- Stiffens the seats that carry a shop vehicle's castors and sprung drive units inside its side boxes.
- Spans 783 mm between the well wall and the outer wall, standing on the seat.
- A castor seat is a plate 260 mm wide and 20 mm thick, with one rib 110 mm either side of the swivel axis. The deck frame is 168 mm above the plate.
- Worst load: 37 kN on a castor whose wheel trails 120 mm toward one rib. That rib then takes 39 kN at mid-span.
- At the drive units the seat is pulled up by two spring posts, about 4 kN each.
- At the castors, cables run through it 88 mm from the well wall and 65 mm above the seat, in a 100 × 64 mm edge grommet.
- Dry indoor use; 120 a year.

The castor decides the section. With 39 kN in the middle of 783 mm, the bending moment is 39 × 0.783 / 4 = 7.6 kN m if the ends are taken as hinged. A flat plate on edge, 120 mm high and 12 mm thick, works together with its half of the seat plate, and its top edge then sees about 126 MPa. S355 carries that with room to spare, and 48 mm stays free under the deck frame.

The plate runs the full 783 mm so that both ends can be welded to the walls. Its only opening is the 100 × 64 mm cable window with 12 mm corners. The window lies near the well wall, where the bending moment is small, and leaves 33 mm of plate below and 23 mm above.

It is laser-cut in one pass, window included, and painted with the chassis. The drive units load it far less, so the same rib serves there.

The part in CadQuery (millimetres):

```python
"""Seat rib, drawn flat: y = 0 is the edge on the seat, +Y is up, x = 0 is mid-span, and the well wall is at the -X end."""

import cadquery as cq

WEB = 12
HALF_W = 1200
WELL = 400
BAND_T = 5
BOX_Y = WELL + WEB  # the side box's room starts here
BOX_W = HALF_W - BAND_T - BOX_Y
BOX_MID = BOX_Y + BOX_W / 2
DUCT_YS = (500, 1100)
RIB_WAY = (100, 64, 12)
RIB_WAY_Z = 65
RIB_H = 120


def windows(w, h, r, places):
    """Rounded windows, as a cutter through the web."""
    window = cq.Sketch().rect(w, h).vertices().fillet(r)
    return (
        cq.Workplane("XY")
        .pushPoints(places)
        .placeSketch(window)
        .extrude(WEB, both=True)
    )


result = (
    cq.Workplane("XY")
    .box(BOX_W, RIB_H, WEB, centered=(True, False, True))
    .cut(windows(*RIB_WAY, [(DUCT_YS[0] - BOX_MID, RIB_WAY_Z)]))
)
```
